- Supports two conveyor belts under a row of wafer cassettes, in a lane of a rack.
- Datum: middle of the lane, at the height of the belt shafts' axes; x across, y along.
- Belts: 20 mm wide, at x = ±104, undersides 19 mm up where they leave their pulleys. They weigh 0.45 N a metre and are stretched to 60 N a strand. They slide on this part.
- Rollers of 40 mm turn at y = ±700.
- Side rails: inner faces at x = ±131.
- Five cross bars, tops at 13.8 mm, at y = 0, ±276.25 and ±552.5, each with M6 screw positions at x = ±60.
- Sprung stops with 16 mm barrels come up at x = 0, y = ±625, level with the finished surface. They sit in two more cross bars, 25 mm wide, with tops at 13.8 mm too and no screws for this part.
- Load: five cassettes of 4.5 kg, each on a 240 mm square base.
- Dry and clean; no grease near wafers. 1,200 a year.

Belts have to slide here without grease, so the bed itself is the bearing surface: acetal, which is slippery and wears slowly. A flat sheet cut to outline and countersunk does the whole job.

It is 5 mm thick, which brings its top to 18.8 mm, 0.2 below the belts. Over the 1,400 mm between shafts their own weight would sag them by 0.45 x 1.4² / (8 x 60) = 0.0018 m, or 1.8 mm, so they lie lightly on its middle even when empty, and press on it under load. With the lane full it bends by about 0.3 mm between cross bars.

The width of 250 mm leaves 6 mm to each rail and carries the belts over their full width. At 1,350 mm long it ends 9 mm from the rollers, so a base plate crosses only a short gap.

Ten M6 screws are sunk flush with the surface, inboard of the belts. Two 18 mm holes pass the stops' barrels with 1 mm all round.

The model, in CadQuery:

```python
"""Lane bed. Its underside lies at z = 0, which is 13.8 mm above the shafts' axes."""

import cadquery as cq

CLEAR = {3: 3.4, 4: 4.5, 5: 5.5, 6: 6.6, 8: 9, 10: 11}
SINK = 2.24  # ISO 10642 head, in screw diameters
RACK_Y = 575
TUBE = 45
RACK_POST_Y = RACK_Y - TUBE / 2
BED = (250, 1350)
BED_T = 5
TIE_Y = [k * RACK_POST_Y / 2 for k in range(-2, 3)]
PILLAR_X = 60
LANE_STOP_Y = 625
PLUNGER_D = 16

bed = (
    cq.Workplane("XY")
    .rect(*BED)
    .extrude(BED_T)
    .edges("|Z")
    .fillet(4)
    .faces(">Z")
    .workplane(origin=(0, 0, BED_T))
    .pushPoints([(k * PILLAR_X, y) for k in (-1, 1) for y in TIE_Y])
    .cskHole(CLEAR[6], SINK * 6, 90)
    .faces(">Z")
    .workplane(origin=(0, 0, BED_T))
    .pushPoints([(0, -LANE_STOP_Y), (0, LANE_STOP_Y)])
    .hole(PLUNGER_D + 2)
)

result = bed
```
